One of two jaws on a small robot's gripper, this one is screwed to a servo horn and must turn the other, which pivots 16 mm away, by an equal and opposite angle. From the servo's axis and the horn's upper face as datum, the horn's screws are 5 and 15.5 mm out, its centre screw has a 4 mm head, the servo's case rises to 10 mm below the face and reaches 17.6 mm from the axis, and the forearm's plate lies 13.5 mm below. The tips, at least 60 mm ahead of the pivots, must open to 75 mm and close on a thin card, holding 20 g without letting it twist; the servo stalls at 0.18 N m for both jaws together, and 3,000 of this jaw are used a year in classrooms.

Equal and opposite motion at 16 mm centres suits a pair of equal gears. Module 1 with 16 teeth gives a 16 mm pitch circle, and 11 of the teeth are cut, right at the jaw's root. At stall in a centred grip they pass 0.09 / 0.008 = 11 N, so the roots are fully rounded.

Gear, finger and horn holes come from one laser cut in 2 mm acrylic, with no separate gear to fix. The blank is then folded twice into a C, which makes two fingers one above the other with 10 mm between them. An object taller than that gap touches both, so it cannot easily twist.

The lower finger passes 1.5 mm above the forearm's plate. It starts 18 mm from the axis, because the servo's case reaches 17.6 mm at that height.

The tips reach 67.5 mm and stand 90 mm apart at 40° a jaw. Notches 1.2 mm deep give them teeth. The 1.6 mm screw holes have no clearance and locate the horn.

The model, in build123d:

```python
"""Driven jaw."""

import math
from build123d import *

T = 2
BEND_R = 2
FOLD = BEND_R + T
RELIEF = 1.5  # a notch at each end of a fold keeps the sheet from cracking
HORN_HOLE = 5
TAPPER_D = 1.6
ARM_HORN_HOLES = [(5, 0), (15.5, 0)]  # two fitted screws carry the torque, 17 N each at stall
MODULE, TEETH, PRESSURE_ANGLE, BACKLASH = 1, 16, 25, 0.2
JAW_CENTRES = MODULE * TEETH
JAW_SPLAY = 8  # the fold's angle to the claw's centre line when shut
JAW_L, JAW_TIP_W, JAW_GAP = 67.5, 4.5, 0.1
GRIP_PITCH, GRIP_LAND, GRIP_DEPTH, GRIP_NOTCHES = 3.7, 1.2, 1.2, 3
JAW_EDGE, JAW_KNEE_X = 5, 39.5
JAW_FOLD_X, JAW_FOLD_Y = (21.5, 36), 5.5
JAW_ROOT = (5, -5)
JAW_WINDOW = [(9, -2.9), (51, -11.2), (36.5, -1.5)]
LAYER_DROP, LAYER_START = 12, 18  # the lower fingers pass 1.5 over the forearm, for the scatter of the folds
JAW_WEB_Z = (FOLD - LAYER_DROP, T - FOLD)
JAW_BORE = 5


def mid(span):
    return (span[0] + span[1]) / 2


def size(span):
    return span[1] - span[0]


def polar(r, degrees):
    return r * math.cos(math.radians(degrees)), r * math.sin(math.radians(degrees))


def placed(points, at, turn=0):
    """Points of a part that is turned about z and set down at a place."""
    c, s = polar(1, turn)
    return [(at[0] + c * x - s * y, at[1] + s * x + c * y) for x, y in points]


def patch(xs, ys, mode=Mode.ADD):
    """A rectangle in the open sketch, between two pairs of bounds."""
    with Locations((mid(xs), mid(ys))):
        Rectangle(abs(size(xs)), abs(size(ys)), mode=mode)


def holes(points, d):
    with Locations(*points):
        Circle(d / 2, mode=Mode.SUBTRACT)


def relief_ends(span):
    """The middles of the notches at both ends of a fold."""
    return span[0] - RELIEF / 2, span[1] + RELIEF / 2


def bend(centre, first, second):
    """The section of a square fold about centre, between two outward directions."""
    with BuildSketch(Plane(centre, x_dir=first, z_dir=Vector(first).cross(Vector(second)))) as s:
        Circle(FOLD)
        Circle(BEND_R, mode=Mode.SUBTRACT)
        Rectangle(FOLD, FOLD, align=Align.MIN, mode=Mode.INTERSECT)
    return s.sketch


def upright(y):
    """The xz plane at y; what is drawn on it grows toward -y."""
    return Plane.XZ.offset(-y)


def gear_tooth():
    """An involute tooth on the x axis, each flank an arc above the base circle. Below that, the root is one full round from tooth to tooth."""
    pitch_r = JAW_CENTRES / 2
    base_r, tip_r = pitch_r * math.cos(math.radians(PRESSURE_ANGLE)), pitch_r + MODULE
    involute = lambda r: math.tan(math.acos(base_r / r)) - math.acos(base_r / r)
    half = lambda r: math.degrees((math.pi * MODULE - BACKLASH) / (4 * pitch_r) + involute(pitch_r) - involute(r))
    gap = math.radians(180 / TEETH - half(base_r))
    root_r = base_r * (1 - math.sin(gap)) / math.cos(gap)
    with BuildSketch() as s:
        with BuildLine():
            for side in (-1, 1):
                root, foot = polar(root_r, side * 180 / TEETH), polar(base_r, side * half(base_r))
                Line((0, 0), root)
                TangentArc(root, foot, tangent=polar(1, side * (180 / TEETH - 90)))
                ThreePointArc(*[polar(r, side * half(r)) for r in (base_r, pitch_r + 0.2 * MODULE, tip_r)])
            Line(polar(tip_r, -half(tip_r)), polar(tip_r, half(tip_r)))
        make_face()
    return s.sketch, root_r


def jaw_layer_panel(top, driven=False):
    """A finger with its truss window and toothed tip; the top one has the gear at its root."""
    edge = JAW_GAP - JAW_CENTRES / 2
    grip = []
    for k in range(GRIP_NOTCHES, 0, -1):
        x = JAW_L - k * GRIP_PITCH
        grip += [(x - GRIP_LAND, edge), (x, edge), (x + 0.7, edge + GRIP_DEPTH), (x + GRIP_PITCH - GRIP_LAND - 0.7, edge + GRIP_DEPTH)]
    heel = (grip[0][0] - GRIP_DEPTH, edge + GRIP_DEPTH)
    tip = placed([heel, *grip, (JAW_L - GRIP_LAND, edge), (JAW_L, edge), (JAW_L, edge + JAW_TIP_W)], (0, 0), -JAW_SPLAY)
    with BuildSketch() as window:
        Polygon(*JAW_WINDOW, align=None)
        fillet(window.vertices(), 0.3)
    with BuildSketch() as s:
        Polygon((0, 0), JAW_ROOT, *tip, (JAW_KNEE_X, JAW_EDGE), (0, JAW_EDGE), align=None)
        fillet(s.vertices().sort_by(Axis.X)[-1], 1)
        patch((JAW_FOLD_X[0] - RELIEF, JAW_FOLD_X[1] + RELIEF), (JAW_FOLD_Y - FOLD, JAW_FOLD_Y), Mode.SUBTRACT)
        holes([(x, JAW_FOLD_Y - FOLD) for x in relief_ends(JAW_FOLD_X)], RELIEF)
        add(window.sketch, mode=Mode.SUBTRACT)
        if top:
            tooth, root_r = gear_tooth()
            step = 360 / TEETH
            first = -90 - JAW_SPLAY + (step if driven else 1.5 * step)
            Circle(root_r)
            for k in range(TEETH - 5):
                add(tooth, rotation=first - k * step)
            holes([(0, 0)], HORN_HOLE if driven else JAW_BORE)
            if driven:
                holes(ARM_HORN_HOLES, TAPPER_D)
        else:
            patch((LAYER_START, LAYER_START + 3.5), (JAW_ROOT[1] - 1, 0))
            patch((-1, LAYER_START), (-JAW_L, JAW_L), Mode.SUBTRACT)
    return s.sketch


def jaw_web_panel():
    with BuildSketch() as s:
        patch(JAW_FOLD_X, JAW_WEB_Z)
    return s.sketch


driven = True

with BuildPart() as p:
    extrude(jaw_layer_panel(True, driven), amount=T, dir=(0, 0, 1))
    for z, up in zip(JAW_WEB_Z, (-1, 1)):
        extrude(bend((mid(JAW_FOLD_X), JAW_FOLD_Y - FOLD, z), (0, 0, up), (0, 1, 0)), amount=size(JAW_FOLD_X) / 2, both=True)
    extrude(upright(JAW_FOLD_Y) * jaw_web_panel(), amount=T, dir=(0, -1, 0))
    extrude(Plane.XY.offset(-LAYER_DROP) * jaw_layer_panel(False), amount=T, dir=(0, 0, 1))
    if driven:
        mirror(about=Plane.XZ, mode=Mode.REPLACE)

result = p.part
```
